- Closes the front, and another the rear, of an outdoor transformer cabinet below its air grille. An electrician takes the front one off with a 10 mm spanner and lifts it away by hand.
- Datum: x from the cabinet's middle, z from the pad.
- It seats on the side walls' flanges, which run inward from x ±287 to ±252, and on the floor's upturned rim, z 86 to 111. All lie in one plane.
- M6 nuts are fixed behind that plane at x ±266, z 137, 399 and 661, and at x ±207, z 98.
- The grille's lower edge is at z 739. A rain hood ends at z 745, and the panel must draw straight out beneath it.
- Bare cable lugs stand 31 mm behind the seating plane at z 234 to 258 and 594 to 618. They need 25 mm of air.
- Rainproof; no gap may pass a 12.7 mm rod.
- 4,000 a year, without cabinet-sized dies.

With live lugs 31 mm behind it and 25 mm of air to keep, this panel must stay nearly flat. It is 1.52 mm DC01, 569 mm wide and 652 high, about 4.5 kg, so one person can lift it off.

The sides and bottom lie flat on flanges and are held by screws. The top edge has nothing behind it between the side flanges, so I fold it back 15 mm to stiffen it. That return is 500 mm long and drops between the flanges, which are 504 apart. The top ends at z 738: 1 mm under the grille and 7 mm below the hood's lip, so the panel comes straight out.

The eight holes are 8 mm for M6 screws. The extra millimetre all round takes up the bending tolerance of the walls and floor, and the screws' flanged heads cover it.

A plain outline with eight holes suits the laser, and one fold on the press brake finishes the shape. Powder coating follows.

CAD program (FreeCAD, mm):

```python
"""Access panel. The origin is the middle of its lower edge, 86 above the pad, on the outer face; +y points into the cabinet."""

import math

import FreeCAD as App
import Part
from FreeCAD import Vector

SHEET, SHEET_R = 1.52, 1.6  # enclosure steel and its inside bend radius
FOLD = SHEET + SHEET_R
CORNER_R = 2  # free corners of the panels and hoods, which are carried by hand
CASE_HOLE = 8  # under the heads of the case screws; it takes up the tolerance of the bends
CASE_W = 574
FOOT_H = 86
SIDE_FLANGE = 35
OPENING_W = CASE_W - 2 * SIDE_FLANGE - 4  # folds that lie between the side flanges
PANEL_W = 569
PANEL_TOP, PANEL_RETURN = 738, 15
SCREW_X, SCREW_Z, SCREW_PITCH = 266, 137, 262
LOW_SCREW_X, LOW_SCREW_Z = 207, 98
EDGE_SCREW_Z = [SCREW_Z + k * SCREW_PITCH for k in range(3)]
PANEL_SCREWS = [(s * SCREW_X, z) for s in (-1, 1) for z in EDGE_SCREW_Z] + [(s * LOW_SCREW_X, LOW_SCREW_Z) for s in (-1, 1)]


def folded(height, depth, thickness, radius, x):
    """Section of bent sheet at x: up the panel from z = 0, then back along +y, with that inside radius."""
    outer = radius + thickness
    bend_z = height - outer
    diagonal = Vector(0, -math.sqrt(0.5), math.sqrt(0.5))
    centre = Vector(x, outer, bend_z)
    a = Vector(x, depth, height)
    b = Vector(x, outer, height)
    c = Vector(x, 0, bend_z)
    d = Vector(x, 0, 0)
    e = Vector(x, thickness, 0)
    f = Vector(x, thickness, bend_z)
    g = Vector(x, outer, height - thickness)
    h = Vector(x, depth, height - thickness)
    edges = [
        Part.LineSegment(a, b).toShape(),
        Part.Arc(b, centre + diagonal * outer, c).toShape(),
        Part.LineSegment(c, d).toShape(),
        Part.LineSegment(d, e).toShape(),
        Part.LineSegment(e, f).toShape(),
        Part.Arc(f, centre + diagonal * radius, g).toShape(),
        Part.LineSegment(g, h).toShape(),
        Part.LineSegment(h, a).toShape(),
    ]
    return Part.Face(Part.Wire(edges))


height = PANEL_TOP - FOOT_H

panel = Part.makeBox(PANEL_W, SHEET, height - FOLD - SHEET, Vector(-PANEL_W / 2, 0, 0))
corners = [e for e in panel.Edges if e.BoundBox.YLength > SHEET / 2 and e.Length < 2 * SHEET]
panel = panel.makeFillet(CORNER_R, corners)

fold = folded(height, PANEL_RETURN, SHEET, SHEET_R, -OPENING_W / 2).extrude(Vector(OPENING_W, 0, 0))
panel = panel.fuse(fold).removeSplitter()

holes = [
    Part.makeCylinder(CASE_HOLE / 2, SHEET + 2, Vector(x, -1, z - FOOT_H), Vector(0, 1, 0))
    for x, z in PANEL_SCREWS
]
panel = panel.cut(Part.makeCompound(holes))

result = panel
Part.show(result)
```
